- The glossy black face of a toy robot. It frames the two lit eyes and carries the board behind them.
- Datum, mm: x from the centreplane, z from the head's seam, depth forward from the eye board's front.
- The head's two shells close round it. Their mouth is 60.4 × 32.9; behind it, from depth 5.35 to 7.1, is a groove 61.8 × 34.3, with a pocket in its floor at x 0, 4.6 wide and 0.4 deep, for a gate mark. The upper brim ends at depth 18.3 in the middle and curves back from there with a radius of 90.
- Lenses: centres at x ±15.6, z 0.25; 18.8 across, with a 21.2 flange whose front lies at depth 11.1. They go in from behind.
- Board: two 2.3 × 8 screws at x 0, z 6.65 and −6.15.
- The ears' bars, 5.9 high and centred on the seam, run up to both sides and should seem to continue on the face. They end at depth 5, with their outer faces at x ±32.1, and lie in slots 6.2 high through the shells' sides, which are open to the front.
- 200,000 a year.

The shells close round the face, so it needs no screws of its own. A flange 61.2 × 33.9 and 1.45 thick lies in the groove and can't pass the 60.4 × 32.9 mouth. The face itself is 59.8 × 32.5 at its back and fits the mouth with a small gap.

It is moulded in black ABS, and a polished cavity gives the gloss without paint. The gate lies under the flange, out of sight.

The front is gently curved, with a radius of 130 mm, and stays behind the upper brim. Round each eye a ring 22.2 across stands out to depth 16.2. Its 19 mm bore lets the lens through but holds the 21.2 flange, which overlaps it by about 1 all round.

Two bosses run back to the eye board, so lenses, lamps and board can be built up on the visor as one unit before the head is closed. Short stubs 5.9 high at the sides carry on the line of the ear bars.

The gloss would show sinks over thick spots. The wall is 1.6 thick, but solid stubs would make it 3.8, so the hollow runs 2.2 out into each stub, 2.7 high and 4.4 long from the back, which leaves 1.6 all round. The bosses stand on the front with walls of 1.9. Round the foot of each a groove 1 wide and 0.5 deep thins the front to 1.1, and the pilot holes go deep enough to leave 1.6 there too; 0.7 shorter, they would leave 2.3. That lessens the sinks over the bosses but may not end them, as their walls stay thicker than the front: the first mouldings must be looked at there in slanting light.

CAD program (CadQuery, mm):

```python
"""Visor. It looks along -y; the eye board's front, from which the brief counts depth, lies at y -30.5."""

import math
import cadquery as cq

UPPER, LOWER = 1, -1
SIDES = 1, -1  # left, right
WALL = 1.6
DRAFT = 0.6
LEAD_IN = 0.3
PILOT_D = 1.8
BOSS_D = 5
HEAD_W = 65
HEAD_R = 16
HEAD_H = {UPPER: 19, LOWER: 18.5}
MOUTH_Y, MOUTH_WALL = -37.6, 2.3
VISOR_FRONT, VISOR_CURVE, VISOR_BACK, VISOR_PLAY = -46.3, 130, -36, 0.2
EYE_X, EYE_Z, EYE_D, EYE_RING_D, EYE_RING_Y = 15.6, 0.25, 19, 22.2, -46.7
LENS_SEAT = -41.6
BAR_H = 6
BAR_X = 32.1
EYE_BOARD_Y = -30.5
EYE_HOLES = [(0, 6.4), (0, -6.4)]
FRONT_DEPTH = EYE_BOARD_Y - VISOR_FRONT - WALL  # from the eye board to the inside of the front
FOOT_GROOVE_D, FOOT_GROOVE_DEEP = 7.3, 0.5  # round the bosses' feet, which are 5.3 across


def peg(at, d, length, draft=DRAFT):
    """A round pin along -y that narrows along its way, or widens if the draft is negative."""
    end_r = d / 2 - length * math.tan(math.radians(draft))
    return cq.Workplane(obj=cq.Solid.makeCone(d / 2, end_r, length, cq.Vector(*at), cq.Vector(0, -1, 0)))


def turned(profile, at):
    """A solid of revolution from (radius, height) corners, its height along -y."""
    return cq.Workplane("XY", origin=at).polyline([(r, -h) for r, h in profile]).close().revolve(360, (0, 0), (0, 1))


def bore(at, d, depth, true_at):
    """A blind hole with a lead-in. It has draft, and is of size d at the depth true_at."""
    r = lambda h: d / 2 + (true_at - h) * math.tan(math.radians(DRAFT))
    return turned([(0, -0.01), (r(0) + LEAD_IN, -0.01), (r(LEAD_IN), LEAD_IN), (r(depth), depth), (0, depth)], at)


def pilot(at, depth):
    return bore(at, PILOT_D, depth, 3)


def boss(at, length):
    return peg(at, BOSS_D, length, -DRAFT)


EYE_SCREWS = [(x, EYE_BOARD_Y, z + EYE_Z) for x, z in EYE_HOLES]


def visor_outline(inset):
    """The outline of the head across its mouth, moved in by inset."""
    outline = (
        cq.Sketch()
        .rect(HEAD_W - 0.2 - 2 * inset, sum(HEAD_H.values()) - 2 * inset)
        .vertices()
        .fillet(HEAD_R + 0.3 - inset)
    )
    return cq.Workplane("XZ", origin=(0, VISOR_BACK, EYE_Z)).placeSketch(outline)


def visor_body(inset=0):
    curve = cq.Workplane("XY", origin=(0, VISOR_FRONT + VISOR_CURVE, 0)).circle(VISOR_CURVE - inset).extrude(30, both=True)
    return (
        visor_outline(MOUTH_WALL + VISOR_PLAY + inset)
        .extrude(12, taper=1)
        .intersect(curve)
        .faces("<Y")
        .edges()
        .fillet(WALL + 0.2 - inset)
    )


def visor_hollow():
    """Against sinks in the gloss, it runs out into the stubs and thins the front round the bosses' feet."""
    stubs = (
        cq.Workplane("XZ", origin=(0, VISOR_BACK, 0))
        .rect(2 * (BAR_X - WALL), BAR_H - 0.1 - 2 * WALL)
        .extrude(VISOR_BACK + 42 - WALL, taper=DRAFT)  # the stubs end at y -42
    )
    hollow = visor_body(WALL).union(stubs)
    for x, y, z in EYE_SCREWS:
        hollow = hollow.union(peg((x, y - (FRONT_DEPTH - 1), z), FOOT_GROOVE_D, 1 + FOOT_GROOVE_DEEP))
    return hollow


eyes = [(s * EYE_X, LENS_SEAT, EYE_Z) for s in SIDES]
r, high = EYE_RING_D / 2, LENS_SEAT - EYE_RING_Y

flange = visor_outline(WALL + 0.2).extrude(VISOR_BACK - MOUTH_Y - 0.15)

# the stubs of the ear bars
stub = (
    cq.Workplane("XY")
    .polyline([(BAR_X - 2.5, VISOR_BACK), (BAR_X - 2.5, -42), (BAR_X - 0.9, -42), (BAR_X - 0.1, -41), (BAR_X, VISOR_BACK)])
    .close()
    .extrude(BAR_H / 2 - 0.05, both=True)
)
visor = visor_body().union(flange).union(stub).union(stub.mirror("YZ"))

hollow = visor_hollow()
for at in eyes:
    visor = visor.union(turned([(0, 0), (r, 0), (r - 0.1, high - 0.4), (r - 0.5, high), (0, high)], at))
    hollow = hollow.cut(peg(at, EYE_RING_D + 0.4, 6, -1))
for at in EYE_SCREWS:
    hollow = hollow.cut(boss(at, 20))
visor = visor.cut(hollow)

for at in EYE_SCREWS:
    visor = visor.union(boss(at, EYE_BOARD_Y - VISOR_BACK))
for at in eyes:
    visor = visor.cut(bore(at, EYE_D, 8, high))
for at in EYE_SCREWS:
    visor = visor.cut(pilot(at, FRONT_DEPTH))

result = visor
```
